This is the fixed core of a small outrunner motor that drives a drone's propeller at up to 38,000 rpm. It carries the stator and both bearings, and stands on a plastic pad. Heights are from the pad's face.

- Pad: a recess 9.52 mm across and 0.3 mm deep. Three M1.4 screws on a 6.6 mm circle come up from below and reach 1.6 mm. A pin, 1 mm across and 0.9 mm high, stands 3.5 mm from the centre, midway between two screws, and sets the angle.
- Lower bearing: 1.5 x 4 x 2 mm, top face at 3.3 mm. It takes the propeller's 0.7 N upward. Its outer ring's face starts at 3.3 mm diameter.
- Upper bearing: the same size, with a 0.6 mm flange whose underside is at 6.4 mm.
- Stator: bore 4.84 mm, from 3.6 to 6.4 mm, bonded; 5 mN m peak.
- Both bearings and the stator must run true to each other.
- Yearly need: 4,000,000.

At 38,000 rpm, alignment decides the process. I turn the base from 6061-T6 bar and cut the stator seat and both bearing seats in one chucking, with a back-boring tool for the seat behind the shoulder. A casting would need the same cuts afterwards.

The bearing seats are 3.99 mm, a light press on the 4 mm rings. Between them a shoulder with a 3.4 mm bore touches only the lower bearing's outer ring, and takes the lift there. The upper bearing hangs by its flange on the tube's end.

The tube is 5.1 mm across and steps down to 4.8 mm at 3.6 mm height, so the stator has a ledge to rest on and 0.04 mm on the diameter for glue. That leaves a 0.4 mm wall round the upper bearing.

The flange is 9.4 mm across and 1.6 mm thick, so the screws use its full depth and end flush. The tapped holes just clear the tube. A 1.1 mm hole takes the pin.

The part in build123d (millimetres):

```python
"""Motor base."""

import math
from build123d import *

STRUT_ANGLES = (0, 120, 240)
MOUNT_R, MOUNT_ANGLES, M14 = 3.3, (60, 180, 300), 1.4
KEY_R = 3.5
KEY_D = 1.1
BASE_D, BASE_T, TUBE_D, STATOR_SEAT_D, STATOR_Z, STATOR_H = 9.4, 1.6, 5.1, 4.8, 3.6, 2.8
SHOULDER_D, SHOULDER = 3.4, (3.3, 4.9)  # between the bearings: the lower one carries the lift against it
TUBE_TOP = STATOR_Z + STATOR_H
BEARING_D = 4
BEARING_SEAT_D = BEARING_D - 0.01  # N7
LEAD_IN = 0.1


def polar(radius, degrees, centre=(0, 0)):
    return centre[0] + radius * math.cos(math.radians(degrees)), centre[1] + radius * math.sin(math.radians(degrees))


def lathe_part(points):
    with BuildPart() as part:
        with BuildSketch(Plane.XZ):
            Polygon(*points, align=None)
        revolve(axis=Axis.Z)
    return part.part


BASE_PROFILE = [(BEARING_D / 2 + LEAD_IN, 0), (BASE_D / 2 - 0.2, 0), (BASE_D / 2, 0.2), (BASE_D / 2, BASE_T),  # flange
                (TUBE_D / 2, BASE_T), (TUBE_D / 2, STATOR_Z),  # tube
                (STATOR_SEAT_D / 2, STATOR_Z), (STATOR_SEAT_D / 2, TUBE_TOP - LEAD_IN), (STATOR_SEAT_D / 2 - LEAD_IN, TUBE_TOP),  # stator seat
                (BEARING_D / 2 + LEAD_IN, TUBE_TOP), (BEARING_SEAT_D / 2, TUBE_TOP - LEAD_IN), (BEARING_SEAT_D / 2, SHOULDER[1]),  # upper bearing seat
                (SHOULDER_D / 2, SHOULDER[1]), (SHOULDER_D / 2, SHOULDER[0]),
                (BEARING_SEAT_D / 2, SHOULDER[0]), (BEARING_SEAT_D / 2, LEAD_IN)]  # lower bearing seat

with BuildPart() as base:
    add(lathe_part(BASE_PROFILE))
    with Locations(*[polar(MOUNT_R, angle) for angle in MOUNT_ANGLES]):
        Hole(M14 / 2)
    with Locations(polar(KEY_R, STRUT_ANGLES[2])):
        Hole(KEY_D / 2)

result = base.part
```
